A wall parts the cabinet of a benchtop vacuum instrument from the tower beside it. Millimetres: x from the left, y from the front, z from the bench.
- Tower-side face: x 420.
- Base, top z 25: M4 from below at x 406, y 80/300/520.
- Rear panel, inside y 567: M4 at x 406, z 80/260.
- Chamber deck, top z 312, hangs 80 N on the tower side: M4 at z 278, y 70/220/370/520.
- Welded hood, inside x 417.5, is screwed on from the left: M4 at z 362.5, y 109/323.5/538.
- Circuit board, left: M3 at y 65/150/235, z 145/255, and y 235, z 200.
- Power supply, right: M4 at y 265/415, z 80/130.
- Earth studs M4 at y,z 525,160 and 47,255; the wall conducts earth.
- Grommets for 25 holes at y,z 200,50; 200,100; 280,186; 378,238; 492,112; 492,65.
- A hose clamp at y 455 fills z 197 to 267.
- Cooling air: 135 m³/h.

The wall carries a deck, locates a hood and conducts earth, so it is one sheet of 2 mm steel, laser-cut, folded and zinc plated. Paint would insulate its screwed joints.

Two 22 mm flanges turn into the cabinet, one on the base and one on the rear panel. They stop short of each other, so the corner needs no weld. Pressed-in nuts take the screws that come from outside.

Above the deck the sheet runs on to z 372 as a plain, unflanged edge. It stands 0.5 off the hood, and the hood's screws can draw it over.

The opening for the hose clamp is 96 × 88, which leaves about 1 mm above the clamp and room for fingers beside it. A second opening, 124 × 80, lies low at the front. Together, less the clamp, they leave about 16,000 mm² for the air, which then moves at 0.0375 / 0.016 = 2.3 m/s.

The part in CadQuery (millimetres):

```python
"""Bulkhead."""

import cadquery as cq

CLEAR = {2: 2.4, 2.5: 2.9, 3: 3.4, 4: 4.5, 5: 5.5, 6: 6.6, 8: 9}  # clearance holes
CLINCH = {3: 4.2, 4: 5.4, 5: 6.4}  # holes for self-clinching nuts
DEPTH = 570
SKIN, FRAME = 1.5, 2  # sheet of the covers and of the frame; inside radii are one thickness
SEAM = 0.5
FOOT_H = 19
BASE_T = 6
FLOOR = FOOT_H + BASE_T
PLINTH_Z = 46
HOOD_X = 416
HOOD_Z = 287
HOOD_SCREW_Y, HOOD_SCREW_Z = (109, 323.5, 538), (362.5, 297)  # z: left, right
RAIL_W = 22
BULKHEAD_X, BULKHEAD_TOP = HOOD_X + SKIN + SEAM, 372  # play for the welded hood, whose screws draw the bulkhead's free top over
BAY_X = BULKHEAD_X + FRAME  # the tower's side of the bulkhead
REAR_Y = DEPTH - 2 * SKIN
DECK_Z = 312
DECK_Y = (34, 548)
AIR_PASS_AT, AIR_PASS, HOSE_PASS_Z, HOSE_PASS = (114, 85), (124, 80, 8), 224, (96, 88, 8)  # in the bulkhead
STAND_T = 10
FRONT_STAND_Y = 38
FLANGE_T = 28
FLANGE_Y = FRONT_STAND_Y + STAND_T
QUARTZ_L = 334
QUARTZ_PLAY = 0.5
SOCKET_DEPTH = 14
CUSHION_T = 1
QUARTZ_Y = FLANGE_Y + FLANGE_T - SOCKET_DEPTH + CUSHION_T + QUARTZ_PLAY
BLOCK_Y = QUARTZ_Y + QUARTZ_L + QUARTZ_PLAY + CUSHION_T - SOCKET_DEPTH
BLOCK_FRONT = 70
TURBO_Y = BLOCK_Y + BLOCK_FRONT
SUPPLY_AT, SUPPLY_HOLES = (340, 105), (150, 50)  # y, z on the bulkhead
CONTROL_AT = (150, 200)
CONTROL_HOLES = [(85 * i, 55 * j) for i in (-1, 0, 1) for j in (-1, 0, 1) if j or i < 0]
GROMMETS = {"coax": (200, 50), "gas": (200, 100), "turbo": (280, 186), "deck": (378, 238), "supply": (492, 112), "mains": (492, 65)}
GROMMET_HOLE = 25
BULKHEAD_STUDS_AT = [(525, 160), (47, 255)]  # y, z: from the rear panel, to the cover

# y, z on the bulkhead
HOOD_LEFT = [(y, HOOD_SCREW_Z[0]) for y in HOOD_SCREW_Y]
DECK_SIDE_SCREWS = [(y, 278) for y in (70, 220, 370, 520)]
SUPPLY_SCREWS = [(SUPPLY_AT[0] + i * SUPPLY_HOLES[0] / 2, SUPPLY_AT[1] + j * SUPPLY_HOLES[1] / 2) for i in (-1, 1) for j in (-1, 1)]
BOARD_SCREWS = [(CONTROL_AT[0] - x, CONTROL_AT[1] + y) for x, y in CONTROL_HOLES]  # the board faces the other way

BULKHEAD_FEET = [(406, y) for y in (80, 300, 520)]  # x, y
BULKHEAD_REAR_SCREWS = [(406, z) for z in (80, 260)]  # x, z


def opening(y, z, width, height, radius):
    """A punch for a rounded opening in the bulkhead."""
    return (
        cq.Workplane("YZ", origin=(BULKHEAD_X, y, z))
        .rect(width, height)
        .extrude(FRAME)
        .edges("|X")
        .fillet(radius)
    )


web = cq.Workplane("XY", origin=(BULKHEAD_X, DECK_Y[0], FLOOR + 3 * FRAME)).box(
    FRAME, DECK_Y[1] - DECK_Y[0], BULKHEAD_TOP - FLOOR - 3 * FRAME, centered=False
)

# bent flange on the floor
foot = (
    cq.Workplane("XZ", origin=(0, DECK_Y[1] - 4, 0))
    .polyline([
        (BAY_X - RAIL_W, FLOOR),
        (BAY_X, FLOOR),
        (BAY_X, DECK_Z),
        (BULKHEAD_X, DECK_Z),
        (BULKHEAD_X, FLOOR + FRAME),
        (BAY_X - RAIL_W, FLOOR + FRAME),
    ])
    .close()
    .extrude(DECK_Y[1] - 4 - DECK_Y[0])
    .edges("|Y")
    .edges(cq.selectors.NearestToPointSelector((BULKHEAD_X, (DECK_Y[0] + DECK_Y[1] - 4) / 2, FLOOR + FRAME)))
    .fillet(FRAME)
    .edges("|Y and >X and <Z")
    .fillet(2 * FRAME)
)

# bent flange on the rear panel
rear = (
    cq.Workplane("XY", origin=(0, 0, PLINTH_Z + 4))
    .polyline([
        (BAY_X, DECK_Y[0]),
        (BAY_X, REAR_Y),
        (BAY_X - RAIL_W, REAR_Y),
        (BAY_X - RAIL_W, REAR_Y - FRAME),
        (BULKHEAD_X, REAR_Y - FRAME),
        (BULKHEAD_X, DECK_Y[0]),
    ])
    .close()
    .extrude(HOOD_Z - 4 - PLINTH_Z - 4)
    .edges("|Z")
    .edges(cq.selectors.NearestToPointSelector((BULKHEAD_X, REAR_Y - FRAME, (PLINTH_Z + HOOD_Z) / 2)))
    .fillet(FRAME)
    .edges("|Z and >X and >Y")
    .fillet(2 * FRAME)
)

wall = (
    web.union(foot)
    .union(rear)
    .cut(opening(*AIR_PASS_AT, *AIR_PASS))
    .cut(opening(TURBO_Y, HOSE_PASS_Z, *HOSE_PASS))
)

# holes in the web
side = cq.Workplane("YZ", origin=(BAY_X, 0, 0))
wall = wall.copyWorkplane(side).pushPoints(list(GROMMETS.values())).hole(GROMMET_HOLE)
wall = wall.copyWorkplane(side).pushPoints(HOOD_LEFT).hole(CLINCH[4])
wall = wall.copyWorkplane(side).pushPoints(DECK_SIDE_SCREWS + SUPPLY_SCREWS + BULKHEAD_STUDS_AT).hole(CLEAR[4])
wall = wall.copyWorkplane(side).pushPoints(BOARD_SCREWS).hole(CLINCH[3])

# holes in the flanges
wall = (
    wall.copyWorkplane(cq.Workplane("XY", origin=(0, 0, FLOOR + FRAME)))
    .pushPoints(BULKHEAD_FEET)
    .hole(CLINCH[4])
)
wall = (
    wall.copyWorkplane(cq.Workplane("XZ", origin=(0, REAR_Y - FRAME, 0)))
    .pushPoints(BULKHEAD_REAR_SCREWS)
    .hole(CLINCH[4])
)

result = wall
```
